A robot's forearm rolls on a hollow shaft that carries cables through an oil-filled gear case. Behind the shaft's end the cables still have to cross the case dry. This part takes them to the rear cover and turns with the shaft, ±300° at up to 170°/s.

Measure rearward from the shaft's end face. The shaft has a 65 mm bore, 30 mm deep, with a shoulder at the bottom where the bore narrows to 60 mm. A gear wheel with a 65.5 mm bore follows from 0 to 50 mm. From 52 to 78 mm a second gear turns beside the tube, with its teeth 34.95 mm from the shaft's axis. The cover holds a 65 × 85 × 10 mm lip seal from 80.5 to 90.5 mm, with its lip at about 82 mm. The cover goes on from the rear, after this part. Beyond the seal is a cable mouth 69.6 mm wide, and wider toward the rear, of which you may use 10 mm. Leave the cables at least 50 mm. Yearly need: 1,500.

One outside diameter can do everything here: 65.08 mm presses into the shaft's bore with 0.08 mm of interference, passes the wheel with 0.2 mm all round, clears the second gear's teeth by 2.4 mm and serves as the seal's track. That leaves no step to turn and a single diameter to grind.

The tube is 123 mm long. Thirty of these sit in the shaft, against the shoulder, and the far end stands 2.5 mm beyond the seal. The cover brings its seal on from that end, so the tube starts there with a 20° cone, 2 mm deep and 5.5 mm long, which ends behind the lip's running line.

It is turned from C45 tube. The steel hardens, and the track is hardened and ground so that the lip doesn't wear a groove. The 56 mm bore leaves 4.5 mm of wall, enough to hold the press fit, and 6 mm more width than the cables need.

The part in CadQuery (millimetres):

```python
"""Cable tube. z runs forward along its axis: the shaft's end face is at z = -147, and rearward is toward -z."""

import math
import cadquery as cq

EDGE = 0.5  # lead-in chamfer
PRESS = 0.04  # interference of the press fit on each side, so twice this on the diameter
LEAD_ANGLE = 20  # DIN 3760

GEAR_FLOOR = -140
GEAR_BOSS = -227
PRELOAD_SHIM = (100.1, 120, 1)  # its thickness is chosen to preload the taper roller bearings
WHEEL_4_HUB, WHEEL_4_PILOT = GEAR_FLOOR - PRELOAD_SHIM[2], 6  # the wheel's ground recess is a light press on the end of the shaft's bearing seat
SHAFT_END = WHEEL_4_HUB - WHEEL_4_PILOT
SHAFT_BORE = 65

rear, front = GEAR_BOSS - 13, SHAFT_END + 30
outer, inner = SHAFT_BORE / 2 + PRESS, 56 / 2  # radii
lead = 2  # radial depth of the long chamfer at the rear
lead_length = lead / math.tan(math.radians(LEAD_ANGLE))

result = (
    cq.Workplane("XZ")
    .polyline([
        (outer - lead, rear),
        (outer, rear + lead_length),
        (outer, front - EDGE),
        (outer - EDGE, front),
        (inner + EDGE, front),
        (inner, front - EDGE),
        (inner, rear + EDGE),
        (inner + EDGE, rear),
    ])
    .close()
    .revolve(360, (0, 0, 0), (0, 1, 0))
)
```
